- Sits between the inner rings of two opposed tapered roller bearings in a drive wheel, and lets the lock nut be tightened hard without squeezing the rollers.
- Shaft: 190 mm.
- The bearings' outer rings stand 24 apart, against a shoulder in the hub that is 242 inside.
- The inner rings' facing ends reach from 190 to about 221 across.
- End play must come out at 0.05 to 0.1 on every wheel, whatever the bearings' own width tolerance.
- Steel shim rings are on hand, 190 × 212, from 0.5 to 2.4 in steps of 0.05.
- 40 a year.

No fixed length can give 0.05 to 0.1 mm of play, because the bearings' widths scatter by more than that. So the ring is made 23 mm long, 1 mm short of the hub's shoulder, and shims make up the rest. The pack allows 23.5 to 25.4 in all, which leaves room on both sides of 24.

It is turned from C45 tube. The bore is 190.2, so it slides over the shaft without marking the bearing seats. The outside is 212, to match the shims. That also stays inside the inner rings' ends, and 15 mm clear of the turning hub all round.

The section is 69 cm², so each 100 kN from the lock nut adds only 15 MPa, and the ring hardly shortens. The corners are broken by 0.5 mm, so that no burr holds a shim off its face.

The part in build123d (millimetres):

```python
"""Cone spacer. Shorter than the hub's shoulder. The end play is measured, and shims are picked to leave 0.05 to 0.1 with the lock nut tight."""

from collections import namedtuple
from build123d import *

Bearing = namedtuple("Bearing", "bore outside width cup")
WHEEL_BEARING = Bearing(190, 260, 45, 34)  # 32938
LARGE_FIT = 0.2
HUB_SHOULDER = 24
CONE_SPACER_D = 212
SHIM_T = 1


def half_section(steps, edge=0.5):
    """Half section of a turned piece from its corners (diameter, height), every square outside corner broken by edge."""
    corners = [Vector(d / 2, z) for d, z in steps]
    sense = sum(a.cross(b).Z for a, b in zip(corners, corners[1:] + corners[:1]))
    points = []
    for before, here, after in zip(corners[-1:] + corners, corners, corners[1:] + corners[:1]):
        inward, outward = here - before, after - here
        square = abs(inward.normalized().dot(outward.normalized())) < 0.01
        if edge and square and here.X > 0 and inward.cross(outward).Z * sense > 0 and min(inward.length, outward.length) >= 2 * edge:
            points += [here - inward.normalized() * edge, here + outward.normalized() * edge]
        else:
            points.append(here)
    with BuildSketch(Plane.XZ) as section:
        Polygon(*points, align=None)
    return section.sketch


def ring_section(bore, outside, low, high, edge=0.5):
    return half_section([(bore, low), (outside, low), (outside, high), (bore, high)], edge)


with BuildPart() as ring:
    revolve(ring_section(WHEEL_BEARING.bore + LARGE_FIT, CONE_SPACER_D, 0, HUB_SHOULDER - SHIM_T), Axis.Z)

result = ring.part
```
